A servo arm under a robot's head moves each leg forward and back through a light link. Design that link; we need 10,000 a year.

Take the clamp on the leg as the datum. It has a 1 mm hole that runs fore and aft, with a set screw, and tilts freely with the link about a point 3.4 mm above the hole. The servo arm's hole is 34.5 mm ahead. It is 1.7 mm wide and upright, in a horizontal nylon arm whose faces are 6.55 and 9.35 mm above the clamp's hole. Above the arm 6 mm is free.

The arm swings ±30°, so the link has to turn in its hole. It's pushed as well as pulled, with up to 16 N when the servo stalls at the end of its swing. Length is set at the clamp, so leave something to adjust. No extra fastener at the servo arm, please, as there is no room for a pupil's fingers.

Spring wire can be its own hinge pin, so the link is one bent piece of 0.9 mm stainless 301, which slides easily into the clamp's 1 mm hole.

At the servo arm it ends in a Z-bend: up through the hole, then forward over the arm. It hooks in without a fastener and can't drop out while the other end is clamped. The two level stretches of the hook are 4.6 mm apart, face to face, around an arm of 2.8 mm, so it turns freely.

The clamp lies lower than the arm, so two 14° kinks of 10 mm radius lift the wire in between. All four bends lie in one plane, which keeps the bending simple.

Pushing decides the material. At the first kink the wire lies 4.4 mm off the line of force, and at 16 N it bows to about 5.9 mm, so bending gives about 16 × 5.9 / 0.072 = 1300 MPa. Soft wire would stay bent; spring wire drawn to about 1900 MPa, which yields at about 1400, comes back, with little to spare. The wire ends 4 mm behind the middle of the clamp's hole, which allows for adjustment.

The part in FreeCAD (millimetres):

```python
"""Stride wire. The origin lies in the swivel; the wire runs toward -y and ends in a Z-bend."""

import math
import FreeCAD as App
import Part
from FreeCAD import Vector

ANKLE_Z = 8  # ankle axes over the floor
LEG = 185  # hip to ankle
HIP_Z = ANKLE_Z + LEG
HIP_Y = 20.5  # half the spacing of the two bars of a leg
BASE_Z = 157  # underside of the base plate
STRIDE_Y = -14  # axis of the bottom servo
LUG_DROP = 58.5
LUG_T = 1.6
WIRE_D, WIRE_BEND, WIRE_EDGE = 0.9, 2, 0.2
WIRE_KINK, WIRE_KINK_R, WIRE_TIP, WIRE_TAIL, WIRE_UNDER = 14, 10, 2, 4, 2  # kink in degrees; straights at the hook, behind the swivel, under the horn
SWIVEL_WIRE = 2
SWIVEL_PLAY = 1.1  # along the pivot: the swivel rocks 12.5 degrees in the lug, more than the leg swings, so that the wire isn't bent
SWIVEL_PIVOT_L = LUG_T + SWIVEL_PLAY
SWIVEL_Z = HIP_Z - LUG_DROP - SWIVEL_PIVOT_L / 2
WIRE_Z = SWIVEL_Z - SWIVEL_WIRE
HORN_T = 2.8
HORN_FACE = 19.3


def wire_runs():
    """The stride wire from its tail to its hook: straights, and bends as (degrees upward, radius)."""
    kink, hook = math.radians(WIRE_KINK), HORN_T + 2 * 0.9 + WIRE_D  # hook: between the centre lines under and over the horn
    low = BASE_Z - HORN_FACE - (hook - HORN_T) / 2
    ramp = (low - WIRE_Z - 2 * WIRE_KINK_R * (1 - math.cos(kink))) / math.sin(kink)
    level = HIP_Y - STRIDE_Y + WIRE_TAIL - WIRE_BEND - WIRE_UNDER - ramp * math.cos(kink) - 2 * WIRE_KINK_R * math.sin(kink)
    return [level, (WIRE_KINK, WIRE_KINK_R), ramp, (-WIRE_KINK, WIRE_KINK_R), WIRE_UNDER, (90, WIRE_BEND), hook - 2 * WIRE_BEND, (-90, WIRE_BEND), WIRE_TIP]


def turned(way, angle):
    """The direction turned upward by an angle in degrees."""
    return App.Rotation(Vector(1, 0, 0), -angle).multVec(way)


def along_bend(at, way, angle, radius):
    """The point that a bend from at reaches after turning by angle."""
    return at + turned(way, angle / 2) * (2 * radius * math.sin(math.radians(abs(angle) / 2)))


path = []
at, way = Vector(0, WIRE_TAIL, 0), Vector(0, -1, 0)
for run in wire_runs():
    if isinstance(run, tuple):
        angle, radius = run
        middle = along_bend(at, way, angle / 2, radius)
        end = along_bend(at, way, angle, radius)
        path.append(Part.Arc(at, middle, end).toShape())
        way = turned(way, angle)
    else:
        end = at + way * run
        path.append(Part.LineSegment(at, end).toShape())
    at = end

profile = Part.Wire(Part.makeCircle(WIRE_D / 2, Vector(0, WIRE_TAIL, 0), Vector(0, -1, 0)))
wire = Part.Wire(path).makePipeShell([profile], True, False)
wire = wire.makeChamfer(WIRE_EDGE, [e for face in wire.Faces if isinstance(face.Surface, Part.Plane) for e in face.Edges])

result = wire
Part.show(result)
```
